- Carries a magnetic code ring on the end of a slowly turning tube, so that a sensor can read a robot joint's angle.
- Datum: the sensor's face, z = 0, with the tube coming up through it.
- Code ring: bore Ø20, outside Ø34.5, 1.5 mm thick. It faces the sensor at z = 0.5, and this gap must be set at assembly.
- Tube: Ø18.98, ending at z = 6.8. It has two flats, 0.2 mm deep and 90° apart, over its last 4 mm.
- Room: Ø44, up to z = 9.
- Turns at 30 rpm; the load is negligible.
- Must come off again to free the board below.
- 2,400 a year.

The gap is set at assembly, so the hub must slide and then lock. Its bore is 19.00 mm on a tube of 18.98 mm, which slides by hand without letting the ring wobble much. With a feeler gauge under the ring, two M2 set screws lock it. They bear on the tube's flats, so the marks they leave stay below the tube's surface and the hub still pulls off.

The ring is bonded face down in a cup 34.56 mm across and 1 mm deep. Half a millimetre of it stands out toward the sensor, so the hub's rim never comes closest. Behind it is a web of 1.2 mm, then a boss 27 mm across whose 4 mm wall gives the set screws their thread. The boss ends level with the tube.

It is turned from 6061 bar. Aluminium isn't magnetic and leaves the ring's field alone.

CAD program (CadQuery, mm):

```python
"""Output hub large. Carries the output's code ring face down on the end of the tube. Two set screws on the tube's flats lock it over a feeler gauge, and free it for service. Here z = 0 is 14.9 below the sensor's face."""

import cadquery as cq

BOND = 0.06
EDGE = 0.3
TUBE_STEP = 1
SENSOR_T = 0.9
AIR_GAP = 0.5
CODE_D = 34.5
CODE_T = 1.5
CODE_CUP_D = 37
CODE_CUP = 1
CARRIER_H = 12.4
BOARD_T = 1.6
OUTPUT_CODE_AT = CARRIER_H + BOARD_T + SENSOR_T + AIR_GAP
HUB_WALL = 4
HUB_WEB = 1.2
HUB_BOSS = 3.6
SET_SCREW = 2
OUTPUT_SET_SCREWS = (130, 220)
TUBE_TOP = OUTPUT_CODE_AT + CODE_T + HUB_WEB + HUB_BOSS
TUBE = 20
CHAMFER = 0.2

bore = (TUBE - TUBE_STEP) / 2
cup = (CODE_D + BOND) / 2
ledge = OUTPUT_CODE_AT + CODE_T

# Flange and boss
body = (
    cq.Workplane("XY", origin=(0, 0, ledge - CODE_CUP))
    .circle(CODE_CUP_D / 2)
    .extrude(CODE_CUP + HUB_WEB)
)
boss = (
    cq.Workplane("XY", origin=(0, 0, ledge))
    .circle(bore + HUB_WALL)
    .extrude(TUBE_TOP - ledge)
)
body = body.union(boss)

# Cup for the code ring, and the tube's bore
code_cup = (
    cq.Workplane("XY", origin=(0, 0, ledge - CODE_CUP))
    .circle(cup)
    .extrude(CODE_CUP)
)
tube_bore = (
    cq.Workplane("XY", origin=(0, 0, ledge - CODE_CUP))
    .circle(bore)
    .extrude(TUBE_TOP - ledge + CODE_CUP)
)
body = body.cut(code_cup).cut(tube_bore)

# End faces, the flange's upper rim, and the bore's mouth in the cup
body = body.faces("<Z or >Z").edges().chamfer(CHAMFER)
body = body.edges(cq.selectors.RadiusNthSelector(-1)).edges(">Z").chamfer(CHAMFER)
body = body.edges(cq.selectors.RadiusNthSelector(0)).edges("<Z").chamfer(EDGE)

# Set screws, each through one side of the boss
screw = (
    cq.Workplane("YZ", origin=(0, 0, TUBE_TOP - HUB_BOSS / 2))
    .circle(SET_SCREW / 2)
    .extrude(CODE_CUP_D / 2)
)
for angle in OUTPUT_SET_SCREWS:
    body = body.cut(screw.rotate((0, 0, 0), (0, 0, 1), angle))

result = body
```
